At the foot of a mower's clutch lever, this part turns 86° on an 11.9 mm pin with 45.5 mm between its shoulders, and carries a 10 mm rod square to it, centred 15 mm from the pin's left shoulder. The rod must also rock 13° to the right about a 4 mm cross pin, 16 mm above the main pin's axis, against a compression spring 10 mm in diameter and 21 mm long when fitted, which pushes it left at 27.5 mm height. A cable pulls the rod with 360 N, 41 mm up; the lever works outdoors, a few times a day, and 200 are made a year.

Three functions meet in a small space, so I make the hub from one block of bright flat bar, 18 × 45 × 45 mm, in S235. Sawing gives the outside; only the slot is milled.

The 12 mm bore runs the full 45 mm, which keeps the lever from wobbling and leaves 0.5 mm of end play. The rod stands in a slot 10.3 mm wide, so it has almost no play in the direction of the pull. The slot is 18 mm long the other way, which lets the rod rock 13°. Its floor lies 2.5 mm above the main bore.

The spring's 10.5 mm bore is drilled from the left face, across the slot, to a blind floor 4 mm short of the right face. The spring goes in before the rod, which then holds it captive. A reamed 4 mm cross hole holds the rocking pin.

The part in CadQuery (millimetres):

```python
"""Lever hub. Turns on the lever pin. The rod stands in its slot, and a spring in the bore beside it presses the rod to the left.

The origin lies on the pin's axis at the rod's middle, 15 mm from the hub's left face. x points forward, y up along the rod and z to the right, so UP below points right and FORE points up the rod."""

import cadquery as cq

GATE_X = (352, 397)
GATE_SHEET = 3
LEVER_ROD = 10
LEVER_X = 364
LEVER_HUB = (18, 45, 45)
LEVER_PIN = 12
LEVER_SLOT, LEVER_SLOT_FLOOR, ROCK_PIN, ROCK_RADIUS = (LEVER_ROD + 0.3, 18), 8.5, 4, 16  # the rod rocks sideways on a cross pin
GATE_EAR_X = GATE_X[0] - GATE_SHEET
LEVER_SPRING = (10, 1.6, 21)
LEVER_SPRING_RADIUS = 27.5
LEVER_SPRING_BORE = 10.5
FORE = (0, 1, 0)
UP = (0, 0, 1)

HUB_FOOT, HUB_START, SLOT_MIDDLE, SPRING_FLOOR = -10, GATE_EAR_X - LEVER_X, 1.5, LEVER_ROD / 2 + LEVER_SPRING[2]
HUB_TOP = HUB_FOOT + LEVER_HUB[1]

half = LEVER_HUB[0] / 2

left_face = cq.Workplane("XY", origin=(0, 0, HUB_START))
pin_hole = left_face.circle(LEVER_PIN / 2).extrude(LEVER_HUB[2])
spring_bore = left_face.center(0, LEVER_SPRING_RADIUS).circle(LEVER_SPRING_BORE / 2).extrude(SPRING_FLOOR - HUB_START)
rod_slot = (
    cq.Workplane(cq.Plane(origin=(0, LEVER_SLOT_FLOOR, SLOT_MIDDLE), xDir=UP, normal=FORE))
    .slot2D(LEVER_SLOT[1], LEVER_SLOT[0])
    .extrude(HUB_TOP)
)
rock_hole = cq.Workplane("YZ").center(ROCK_RADIUS, 0).circle(ROCK_PIN / 2).extrude(half, both=True)

result = (
    cq.Workplane("XY", origin=(0, HUB_FOOT, HUB_START))
    .box(*LEVER_HUB, centered=(True, False, False))
    .cut(pin_hole)
    .cut(spring_bore)
    .cut(rod_slot)
    .cut(rock_hole)
)
```
